Base of a benchtop orbital shaker. It carries everything, and its weight keeps the machine still. z from the bench; x, y from the machine's centre.

- Crankshafts at (0, 60) and (±68, −28), each in two stacked 22 × 7 mm bearings, top at z 38. Up to 90 N, turning with the crank, acts 21.5 mm higher.
- M8 feet at (±123, −128), (±123, 125); lock nuts underneath.
- M4: motor plate, z 45, (94.4, 77.9), (82.6, 10.9); earth, z 34, (−106, 100).
- M3, z 34: cover (±139, −70), (±139, 150); boards 44.45 × 69.85 about (−100, 45), 70 × 70 about (0, −80); earth loop (30, 146).
- M3, z 29: brackets (−122, 152.5), (−38, 152.5), (−135.5, −31.5), (−135.5, −19.5).
- Twelve M3 cable mounts.
- Room: x ±147, y −170 to 164, inside a bow-fronted cover. A 103 mm wheel, open 44 mm in its middle, turns above z 28 at (0, 60).
- At least 3 kg; 3,000 a year.

Weight and true bearing centres are both wanted, so I cast it in iron. A 5 mm floor filling the cover's outline gives about 3.4 kg before bosses, and a low rim and a cross rib stiffen it. Sand casting gives the many boss heights in one piece, with 2 to 3° of draft and 2 mm fillets at the floor.

The lock nuts need flat faces, so each foot has an 18 mm pad underneath. These pads are machined first and locate the casting while all three bearing seats are bored in one set-up. The foot bosses rise to z 36 and give 16 mm of M8 thread.

The load turns with the crank and would make a loose outer ring creep, so the seats are 21.98 mm, a press fit. They are 14.1 mm deep. The rings then lie 0.1 mm under the boss face, and retaining washers sit flat over them. A 3 mm shoulder supports each pair from below.

The part in CadQuery (millimetres):

```python
"""Chassis."""

from math import radians, tan
import cadquery as cq

WIDTH = 300
FRONT = -162
REAR = 167
RIM_Z = 21
WALL = 2.8
FRONT_R = 14
REAR_R = 8
BULGE, BOW_X, BOW_R, LOBE_R, LOBE_BLEND = 11, -70, 235, 19.5, 4
KNOBS = [(40, 10), (100, 10)]  # across the panel, up its slope
WELLS = [(x, y) for y in (-70, 150) for x in (-139, 139)]
SWITCH_Y = -48
SWITCH_Z = 43
CHASSIS_GAP, FLOOR_Z, RIB_Z, RIB_T, PAD_Z, CAST_DRAFT, CAST_R = 1.7, 26, 31, 5, 34, 2, 2
FEET = [(x, y) for y in (-128, 125) for x in (-123, 123)]
FOOT_BOSS_Z = 36
DATUM_D, DATUM_Z = 18, 20  # machined pads under the chassis, on which the lock nuts bear
EARTH_AT = (-106, 100)
BOND_AT = (30, 146)
CARRIER_TIE_AT = (66, 116)
FLOOR_TIES = {"inlet": (-131, 98, 0), "switch": (-131, -2, 0), "supply": (-97, -45, 0), "rib": (-90, -90, 20), "front": (-50, -134, 90),
              "port": (-68, 100, 0), "wheel": (-68, 50, 0), "serial": (-40, -8, 30), "motor": (122, -5, 0), "corner": (105, -52, -55), "idler": (62, -57, 90),
              "bond": (CARRIER_TIE_AT[0], BOND_AT[1], 90)}  # x, y, turn
THROW = 2
PINS = [(0, 58), (-68, -30), (68, -30)]  # the driven crank, then the idlers
SHAFTS = [(x, y + THROW) for x, y in PINS]
BEARING_D = 22
BEARING_W = 7
SEAT_D = BEARING_D - 0.018  # N6 in the chassis
SHOULDER_Z = 38
SUNK = 0.1
SEAT_Z = SHOULDER_Z + SUNK
SEAT_BOSS_D = 38
SEAT_HOLE_D = 18
RETAINER_R = 14.5
LEAD_IN = 0.4
THREAD_DEPTH = 8.5  # blind M4 holes
CENTRES = 92.4
MOTOR_ANGLE = -10
MOTOR = cq.Location((*SHAFTS[0], 0), (0, 0, 1), MOTOR_ANGLE) * cq.Location((CENTRES, 0, 0))
TAKE_UP, SLACK_OFF = 10, 15  # travel of the motor plate, to ISO 155
PLATE_Z = 45
PLATE_SLOT_Y = 34
PLATE_SCREWS = [(MOTOR * cq.Location(((TAKE_UP - SLACK_OFF) / 2, y, 0))).toTuple()[0][:2] for y in (-PLATE_SLOT_Y, PLATE_SLOT_Y)]
SUPPLY_AT = (-100, 45)
SUPPLY_HOLES = (44.45, 69.85)
CONTROL_AT = (0, -80)
CONTROL_HOLES = (70, 70)
BOARD_SCREWS = [(x + i * w / 2, y + j * d / 2) for (x, y), (w, d) in ((SUPPLY_AT, SUPPLY_HOLES), (CONTROL_AT, CONTROL_HOLES)) for i in (-1, 1) for j in (-1, 1)]
BACK_AT = (-80, REAR - WALL - CHASSIS_GAP, 29)
BACK_W = 96
BACK_HOLES = (-42, 42)
BACK_FOOT = 15
BACK_HOLE_Y = -10
BACK_SEAT_R = 5.5
BRACKET_W = 48
BRACKET_HOLES = (7, 19)
SWITCH_AT = (-9.5, SWITCH_Z - BACK_AT[2])
BRACKET_AT = (WALL + CHASSIS_GAP - WIDTH / 2, SWITCH_Y - SWITCH_AT[0], BACK_AT[2])
BACK, BRACKET = cq.Location(BACK_AT), cq.Location(BRACKET_AT, (0, 0, 1), 90)
SHEET_SEATS = [(place, (width + 2, 2 * BACK_FOOT + 3)) for place, width in ((BACK, BACK_W), (BRACKET, BRACKET_W))]
BACK_SCREWS = [(place * cq.Location((x, BACK_HOLE_Y, 0))).toTuple()[0][:2] for place, holes in ((BACK, BACK_HOLES), (BRACKET, BRACKET_HOLES)) for x in holes]


def lean(height, angle):
    return height * tan(radians(angle))


def plan(inset=0):
    """The housing's outline at its rim: a bow under the displays and a lobe under each knob."""
    x, front, rear = WIDTH / 2 - inset, FRONT + inset, REAR - inset
    return (
        cq.Sketch()
        .push([(BOW_X, FRONT - BULGE + BOW_R)])
        .circle(BOW_R - inset)
        .push([(0, FRONT)])
        .rect(2 * x, 4 * BULGE, mode="i")
        .reset()
        .polygon([(-x, FRONT + BULGE), (BOW_X, FRONT + BULGE), (BOW_X, front), (x, front), (x, rear), (-x, rear), (-x, FRONT + BULGE)])
        .push([(knob, FRONT - BULGE + LOBE_R) for knob, _ in KNOBS])
        .circle(LOBE_R - inset)
        .reset()
        .clean()
        .vertices(cq.selectors.BoxSelector((1 - x, front - 0.01, -1), (x - 1, front + 0.01, 1)))
        .fillet(LOBE_BLEND + inset)
        .reset()
        .vertices("(<X or >X) and (not >Y)")
        .fillet(FRONT_R - inset)
        .reset()
        .vertices(">Y")
        .fillet(REAR_R - inset)
        .reset()
    )


BOSSES = [(SHAFTS, SEAT_BOSS_D, SEAT_Z), (PLATE_SCREWS, 16, PLATE_Z), (WELLS, 11, PAD_Z), (BOARD_SCREWS, 8, PAD_Z), ([EARTH_AT, BOND_AT], 14, PAD_Z)]
RETAINERS = [(x + i * RETAINER_R, y) for x, y in SHAFTS for i in (-1, 1)]
TAPPED = [(PLATE_SCREWS, 4, PLATE_Z, THREAD_DEPTH), ([EARTH_AT], 4, PAD_Z, THREAD_DEPTH),
          (RETAINERS, 3, SEAT_Z, 8), (WELLS + BOARD_SCREWS + [BOND_AT], 3, PAD_Z, 7.7), (BACK_SCREWS, 3, BACK_AT[2], 5.4)]
TAP_DRILL, TAP_RUNOUT = {3: 2.5, 4: 3.3, 8: 6.8}, {3: 0.9, 4: 1.2}


def placed(solid, places, z):
    """Copies of a solid at each of the places, at height z."""
    return cq.Workplane(origin=(0, 0, z)).pushPoints(places).eachpoint(lambda loc: solid.moved(loc), True)


def turned(points):
    """A profile of (radius, z) points, revolved about Z."""
    return cq.Workplane("XZ").polyline(points).close().revolve(360, (0, 0, 0), (0, 1, 0)).val()


def tapped_hole(d, depth):
    """A blind thread down from z = 0, with its pilot hole and drill point."""
    r, floor = TAP_DRILL[d] / 2, -depth - TAP_RUNOUT[d]
    return turned([(0, 0), (0, floor - lean(r, 20)), (r, floor), (r, -depth), (d / 2, -depth), (d / 2, 0)])


def bearing_seat(d, depth):
    """Down from z = 0, with its lead-in and the hole through its shoulder."""
    r = SEAT_HOLE_D / 2
    return turned([(0, 0), (0, -2 * depth), (r, -2 * depth), (r, -depth), (d / 2, -depth), (d / 2, -LEAD_IN), (d / 2 + LEAD_IN, 0)])


def chassis_casting():
    """Grey iron base and ballast"""
    inset = WALL + CHASSIS_GAP
    casting = cq.Workplane(origin=(0, 0, RIM_Z)).placeSketch(plan(inset)).extrude(RIB_Z - RIM_Z, taper=CAST_DRAFT)

    x, front, rear = WIDTH / 2 - inset - RIB_T, FRONT + inset + RIB_T, REAR - inset - RIB_T
    shelf, shelf_end = WELLS[2][1] - 8, BACK_AT[0] + BACK_W / 2 + 0.5
    rib_y = WELLS[0][1]
    bracket_length = BRACKET_AT[1] + (BRACKET_W + 1) / 2 - rib_y
    bays = (
        cq.Sketch()
        .polygon([(-x, front), (x, front), (x, shelf), (x - 10, shelf), (x - 10, rear), (shelf_end, rear), (shelf_end, shelf), (-x, shelf), (-x, front)])
        .push([(0, rib_y)])
        .rect(WIDTH, RIB_T + 1, mode="s")
        .push(WELLS[:2])
        .circle(8, mode="s")
        .push([(BRACKET_AT[0], rib_y + bracket_length / 2)])
        .rect(2 * BACK_FOOT + 11, bracket_length, mode="s")
        .reset()
        .clean()
        .vertices()
        .fillet(3)
        .reset()
    )
    casting = casting.cut(cq.Workplane(origin=(0, 0, RIB_Z)).placeSketch(bays).extrude(FLOOR_Z - RIB_Z, taper=CAST_DRAFT + 1))

    for places, d, top in BOSSES:
        boss = cq.Solid.makeCone(d / 2 + lean(top - FLOOR_Z, CAST_DRAFT), d / 2, top - FLOOR_Z)
        casting = casting.union(placed(boss, places, FLOOR_Z))
    casting = casting.union(placed(cq.Solid.makeCone(9.4, 9, FOOT_BOSS_Z - FLOOR_Z), FEET, FLOOR_Z))
    datum = cq.Solid.makeCone(DATUM_D / 2, (DATUM_D + RIM_Z - DATUM_Z) / 2, RIM_Z - DATUM_Z)
    casting = casting.union(placed(datum, FEET, DATUM_Z))
    return (
        casting.faces("|Z")
        .faces(cq.selectors.BoxSelector((-WIDTH, -WIDTH, FLOOR_Z - 0.1), (WIDTH, WIDTH, FLOOR_Z + 0.1)))
        .edges()
        .fillet(CAST_R)
    )


chassis = chassis_casting()
for place, (width, depth) in SHEET_SEATS:
    seat = (
        cq.Workplane(cq.Plane(place))
        .box(width, depth, RIB_Z - BACK_AT[2], centered=(True, True, False))
        .edges("|Z")
        .fillet(BACK_SEAT_R)
    )
    chassis = chassis.cut(seat)
chassis = chassis.cut(placed(bearing_seat(SEAT_D, 2 * BEARING_W + SUNK), SHAFTS, SEAT_Z))
chassis = chassis.cut(cq.Workplane().pushPoints(FEET).circle(4).extrude(PLATE_Z + 1))
chassis = chassis.cut(cq.Workplane().pushPoints([at[:2] for at in FLOOR_TIES.values()]).circle(1.5).extrude(PLATE_Z + 1))
for places, d, top, depth in TAPPED:
    chassis = chassis.cut(placed(tapped_hole(d, depth), places, top))

result = chassis
```
